- Holds a drone's lower motor, which hangs upside down beneath the end of an arm.
- Datum: the motor's axis; u runs along the arm.
- Motor: 42 mm base below the plate, four M4 threads 6.5 mm deep on a 30 mm circle, at 45° to u. M4 × 10 screws with 4 mm heads go in from above.
- The head of the shaft's end screw, 8.5 mm across, turns 0.6 mm inside the motor's face.
- Arm: 10 mm above, on 6 mm spacers with M3 bolts at u = ±28, ±20 across.
- Three 3.5 mm motor leads, 11 mm wide together, come down from the arm and enter the motor on its inboard side at u = −21.
- Load: 55 N upward from the propeller, and 1.4 N·m about the axis.
- Dry weather, strong airflow, vibration.
- 2,000 a year.

A flat plate between two bolt patterns is enough. From motor screws to M3 bolts the lever along the arm is 17.4 mm, so 27.5 N on each side bends the plate with about 480 N·mm. In 4 mm phenolic laminate, 27 mm wide beside the centre hole, that is under 7 MPa, against about 120. The thickness also lets an M4 × 10 screw enter the motor by 6 mm, short of its 6.5 mm.

The outline is 65 × 49 mm, just enough to surround the M3 bolts. Each end has a notch reaching in to u = ±23, 14 mm wide at its bottom, so the leads drop past the plate to the motor. With a notch at both ends the plate is symmetrical and cannot be fitted the wrong way round.

A 12 mm centre hole leaves the shaft's end screw free. The plate is routed from sheet, with 4 mm corner radii.

The model, in CadQuery:

```python
"""Motor plate."""

import math
import cadquery as cq

SIDES = (1, -1)
M3_HOLE = 3.2
M4_HOLE = 4.2
MOTOR_PLATE_T = 4
MOUNT_PITCH = (56, 40)
PAD_BORE = 12  # room for the shaft's end screw
MOTOR_PLATE_EDGE, MOTOR_PLATE_R = [(8, 19.5), (26, 24.5), (32.5, 24.5), (32.5, 16), (23, 7)], 4  # a quarter; notched for the leads
MOTOR_PCD = 30  # four M4 on a 30 mm circle


def polar(r, angle):
    return r * math.cos(math.radians(angle)), r * math.sin(math.radians(angle))


def both_sides(half):
    """A closed outline from its +x half."""
    return half + [(-x, y) for x, y in reversed(half)]


def both_edges(half):
    """A closed outline from its +y half."""
    return [(x, -y) for x, y in half] + half[::-1]


MOTOR_HOLES = [polar(MOTOR_PCD / 2, 45 + 90 * k) for k in range(4)]
MOUNT_HOLES = [(a * MOUNT_PITCH[0] / 2, b * MOUNT_PITCH[1] / 2) for a in SIDES for b in SIDES]


plate = (
    cq.Workplane("XY")
    .polyline(both_sides(both_edges(MOTOR_PLATE_EDGE)))
    .close()
    .extrude(MOTOR_PLATE_T)
    .edges("|Z")
    .fillet(MOTOR_PLATE_R)
    .faces(">Z")
    .workplane(origin=(0, 0, 0))
    .hole(PAD_BORE)
    .pushPoints(MOTOR_HOLES)
    .hole(M4_HOLE)
    .pushPoints(MOUNT_HOLES)
    .hole(M3_HOLE)
)

result = plate
```
